- Passes a gear motor's torque to the internal gear of a track wheel: 1.5 N m at 110 rpm, both ways.
- Datum: the wheel's inner face, on the pinion's axis; sizes in mm.
- Wheel gear: 46 internal teeth, module 2, 20°, from 0 to 8 outboard, where a web closes it. Axes 30 apart; 0.3 backlash in all.
- Bearing in the ASA hull: from 0.6 to about 12 inboard, bore 16.7 at the datum, narrowing inward by 0.6° a side.
- Motor shaft: a hexagon 7 across flats, 14 long, its tip 18 inboard. It may stand 0.7 nearer or farther, and about 0.5 off the bearing's axis.
- Runs in pool water with some sand, without grease.
- 40,000 a year.

A centre distance of 30 with 46 teeth leaves 16 teeth. The tooth force is 1.5 N m / 16 mm = 94 N. Over 7.6 mm of common width the root sees about 94 / (7.6 x 2 x 0.3) = 21 MPa, which suits acetal. Acetal also runs wet on ASA, and moulding forms teeth, journal and socket in one shot.

The motor and the bearing never line up exactly, so the pinion works as its own coupling. The hexagonal socket has 0.08 mm of play at its floor and opens to 0.38 at its mouth, and the journal has about 0.3 in its bore at the bearing's mouth. The pinion can lean toward the shaft as far as the socket's play allows, a slope of (0.04 + 0.19) / 13.7 = 0.017. A journal with the bearing's own 0.6° a side would pivot at the bearing's inner end and follow only 0.15 + 6 x 0.017 + 0.04 = 0.29 mm of the 0.5. So the journal narrows inward by 1.7° a side, to 15.4 at its inner end; it pivots at the bearing's mouth and follows 0.15 + 17.4 x 0.017 + 0.04 = 0.49. At the bearing's inner end it then stands 0.15 + 11.4 x 0.017 = 0.34 aside, and has 0.37 there. There is 0.5 mm beyond the shaft's tip and 0.4 to the wheel's web, enough for the 0.7.

The journal is hollow and a groove runs behind the teeth, which keeps the walls near 2.5 to 3 mm. The socket's hub is 14 across, with 2.7 mm outside the hexagon's corners.

CAD program (CadQuery, mm):

```python
"""Drive pinion. z runs outboard on its axis from the teeth's inner face, 0.2 inboard of the wheel's inner face.
WHEEL_Y, MOTOR_Y (the motor's face) and PINION_Y (z = 0) count outboard from the robot's middle."""

import math
import cadquery as cq

WALL = 2.5
DRAFT = 0.6


def lean(length, angle=DRAFT):
    return abs(length) * math.tan(math.radians(angle))


def polar(r, angle):
    return r * math.cos(math.radians(angle)), r * math.sin(math.radians(angle))


MODULE = 2
PINION_TEETH = 16
BACKLASH = 0.3
GEAR_W = 8
WHEEL_Y = 160
JOURNAL_D = 16.4
JOURNAL_BORE = 10.6
JOURNAL_DRAFT = 1.7  # more than its bearing's 0.6, so that the pinion can lean about the bearing's mouth
MOTOR_Y = 114
MOTOR_SHAFT, MOTOR_HEX, MOTOR_HEX_L = 28, 7, 14  # the shaft's length from the motor's face, its hexagon across flats, and the hexagon's length
HEX_PLAY, PINION_HUB = 0.08, 14


def pin(d, start, end, angle=DRAFT):
    """A round boss or core pin along z: d across at its tip (end), thicker by its draft at its root (start)."""
    cone = cq.Solid.makeCone(
        d / 2 + lean(end - start, angle), d / 2, abs(end - start),
        cq.Vector(0, 0, start), cq.Vector(0, 0, end - start),
    )
    return cq.Workplane(obj=cone)


def gear_sketch(teeth, root, tip, backlash):
    """Involute teeth of 20 degrees with one tooth on +x."""
    pitch = MODULE * teeth / 2
    base = pitch * math.cos(math.radians(20))
    involute = lambda r: math.tan(math.acos(base / r)) - math.acos(base / r)
    half = lambda r: math.degrees(math.pi / (2 * teeth) - backlash / (4 * pitch) + involute(pitch) - involute(max(r, base)))
    start = max(root, base)
    middle = (start + tip) / 2
    gear = cq.Workplane("XY").moveTo(*polar(root, -half(root)))
    for k in range(teeth):
        a = 360 * k / teeth
        if root < start:
            gear = gear.lineTo(*polar(start, a - half(start)))
        gear = (
            gear.threePointArc(polar(middle, a - half(middle)), polar(tip, a - half(tip)))
            .threePointArc(polar(tip, a), polar(tip, a + half(tip)))
            .threePointArc(polar(middle, a + half(middle)), polar(start, a + half(start)))
        )
        if root < start:
            gear = gear.lineTo(*polar(root, a + half(root)))
        gear = gear.threePointArc(polar(root, a + 180 / teeth), polar(root, a + 360 / teeth - half(root)))
    return gear.close()


PINION_Y = WHEEL_Y - 0.2


def pinion_head(end):
    """The toothed head and hollow journal; the journal reaches in to end, which counts from the robot's middle as PINION_Y does."""
    pitch, top = MODULE * PINION_TEETH / 2, GEAR_W - 0.2
    return (
        gear_sketch(PINION_TEETH, pitch - 1.25 * MODULE, pitch + MODULE, BACKLASH)
        .extrude(top)
        .union(pin(JOURNAL_D - 2 * lean(PINION_Y - end, JOURNAL_DRAFT), 0, end - PINION_Y, JOURNAL_DRAFT))
        .cut(pin(22, top, WALL).cut(pin(JOURNAL_D, WALL - 1, top + 1)))
        .cut(pin(JOURNAL_BORE, top, end + WALL - PINION_Y))
    )


def hexagon(af, root, tip):
    """A hexagon with draft: af across the flats at its root."""
    corners = 1 / math.cos(math.radians(30))
    return (
        cq.Workplane("XY", origin=(0, 0, root))
        .polygon(6, af * corners)
        .workplane(offset=tip - root)
        .polygon(6, (af - 2 * lean(tip - root)) * corners)
        .loft(ruled=True)
    )


# The socket is loose on the shaft's hexagon and the journal narrows inward, so the pinion can lean toward its motor, by about 0.5 mm
tip, mouth = MOTOR_Y + MOTOR_SHAFT + 0.5 - PINION_Y, MOTOR_Y + MOTOR_SHAFT - MOTOR_HEX_L + 0.3 - PINION_Y
result = (
    pinion_head(tip + PINION_Y)
    .union(pin(PINION_HUB, tip, mouth))
    .cut(hexagon(MOTOR_HEX + HEX_PLAY + 2 * lean(tip - mouth), mouth, tip))
    .cut(pin(MOTOR_HEX, mouth, mouth + 1, 45))
)
```
